- What it does: makes a jug's steel handle comfortable and safe to hold, wet or cold. It also touches the painted jug when the handle is folded, and mustn't chip it.
- Datum: the handle's pivot axis, z up.
- Handle: flat strip, 16 x 2.28 mm, bent to an arch. The top's centre line is at z = 77.5 and the legs are 130.7 mm apart between centre lines. The bends have a radius of 18 mm at mid-thickness.
- The strip's lower ends are round and plain, 16 mm wide, and free when this piece is fitted.
- Load: up to 200 N from a hand 85 mm wide. The fingers press on the inner face, the palm on the back.
- A spout cap below reaches z = 51.3, so finger room is short.
- Sun, rain and sunscreen. 100,000 a year.

The handle has no free edge to clip to, but its ends are open, so a closed sleeve can slide on. It is extruded in TPE, cut to length, and pushed on hot round the bends; it cools to the arch's shape. The bore has 0.4 mm of play on the strip in both directions.

The sleeve covers the top and both bends and ends on the legs at z = 53. Fingers don't meet bare steel there, and soft material lands on the paint.

The section is 18.5 x 5.6 mm. The wall under the strip is only 1.2 mm thick, to save finger room, and is smooth, because the load presses the fingers there. The back and edges carry 21 lengthwise ribs, which stand 0.4 mm proud for a wet palm. Lengthwise ribs come straight from the extrusion die.

The part in CadQuery (millimetres):

```python
"""Grip."""

import cadquery as cq

ear_x = 67.5
strip_w = 16
bail_t = 2.28
bail_h, bail_radius = 77.5, 18
grip_w, grip_t, grip_under, grip_corner, grip_end, grip_play = 18.5, 5.6, 1.2, 2.5, 53, 0.4
rib_d, ribs = 0.8, 21
washer_gap = 1
bail_x = ear_x - washer_gap - bail_t / 2


def bail_path(end):
    r = bail_radius
    return (
        cq.Workplane("XZ")
        .moveTo(bail_x, end)
        .lineTo(bail_x, bail_h - r)
        .tangentArcPoint((-r, r))
        .lineTo(-bail_x + r, bail_h)
        .tangentArcPoint((-r, -r))
        .lineTo(-bail_x, end)
        .wire()
    )


def grip_section():
    """Smooth under the fingers, ribbed on the back and both edges."""
    under, side = -bail_t / 2 - grip_under, grip_w / 2
    back = (
        cq.Workplane("XY")
        .moveTo(under, -side)
        .lineTo(under + grip_t - grip_corner, -side)
        .tangentArcPoint((grip_corner, grip_corner))
        .lineTo(under + grip_t, side - grip_corner)
        .tangentArcPoint((-grip_corner, grip_corner))
        .lineTo(under, side)
        .wire()
        .val()
    )
    rib_points = [back.positionAt((k + 1) / (ribs + 1)) for k in range(ribs)]
    return (
        cq.Sketch()
        .push([(under + grip_t / 2, 0)])
        .rect(grip_t, grip_w)
        .reset()
        .vertices(">X")
        .fillet(grip_corner)
        .reset()
        .vertices("<X")
        .fillet(grip_under)
        .reset()
        .push([(p.x, p.y) for p in rib_points])
        .circle(rib_d / 2)
        .reset()
        .clean()
    )


def bail_slot():
    """Room for the bail strip, with play."""
    return (
        cq.Sketch()
        .push([(grip_play / 2, 0)])
        .rect(bail_t + grip_play, strip_w + grip_play)
        .reset()
        .vertices()
        .fillet(grip_play / 2)
        .reset()
    )


path = bail_path(grip_end)
slot = cq.Workplane("XY", origin=(bail_x, 0, grip_end)).placeSketch(bail_slot()).sweep(path)
grip = (
    cq.Workplane("XY", origin=(bail_x, 0, grip_end))
    .placeSketch(grip_section())
    .sweep(path)
    .cut(slot)
)

result = grip
```
